Two scissor links under a treadmill meet its sliding supports on one common axis, and this piece is that axis. Measured from the middle, each link is 25 mm wide and centred at ±155.5 mm, with 12 mm bores through a fork whose slot is 8.4 wide; in each slot sits an 8 mm lug with a bronze bush of 12.03 mm bore, and a loose tube of 13 mm bore fills the space between the links. The links swing slowly on the bushes, and an M4 set screw in each link can bear on the piece. A stumbling user puts up to 2.9 kN on one lug. It goes in from the side after the links are in place; ten a year.

A single shaft right across keeps both supports in line, where two short pins could lean apart. It has to slide in from one side. One head at the trailing end would allow that, but would need thicker bar, turned down over nearly the whole length. So it has no head: each end has a groove for an E-clip, just outside the links, 336.2 mm apart. With 2 mm of steel beyond each groove it is 342.5 mm long.

The diameter is 11.96 mm, a running fit in the bushes. Between the fork's ears the bending is 1,450 × 8.35 = 12.1 N m, or 72 MPa, so plain C45 needs no hardening. The bush sees 2,900 / (12 × 8) = 30 MPa.

The set screws hold the shaft to the links, so that it turns in the bronze and not in the links' own bores. The ends are chamfered to find the bores, and the steel is blackened, which hardly changes the fit.

The part in build123d (millimetres):

```python
"""Front head shaft. Ground to a running fit, and grooved for a clip at each end."""

from build123d import *

LEAD_IN = 0.5
RUN_FIT = 0.04  # on the diameter, off the shaft
SIDE_PLAY = 0.2
PIN_D = 12
PIN_TAIL = 2
CLIP_GROOVE_D, CLIP_GROOVE_W = 9, 1.15  # DIN 6799 size 9
LINK = 25
INNER_LINK_X, OUTER_LINK_X = 128, 155.5


def turned(*corners):
    """The half section of a round piece, from (diameter, z) corners."""
    return Face(Wire.make_polygon([(d / 2, 0, z) for d, z in corners]))


def clip_end(z, way, d=PIN_D - RUN_FIT, groove=(CLIP_GROOVE_D, CLIP_GROOVE_W)):
    """Corners of a pin's end, from the clip's groove at z out to the axis."""
    end = z + way * (groove[1] + PIN_TAIL)
    return [(d, z), (groove[0], z), (groove[0], z + way * groove[1]), (d, z + way * groove[1]), (d, end - way * LEAD_IN), (d - 2 * LEAD_IN, end), (0, end)]


HEAD_GRIPS = {"Front head shaft": 2 * OUTER_LINK_X + LINK + SIDE_PLAY, "Rear head shaft": 2 * INNER_LINK_X + LINK + SIDE_PLAY}
name = "Front head shaft"

with BuildPart() as shaft:
    revolve(turned(*reversed(clip_end(-HEAD_GRIPS[name] / 2, -1)), *clip_end(HEAD_GRIPS[name] / 2, 1)), Axis.Z)

result = shaft.part
```
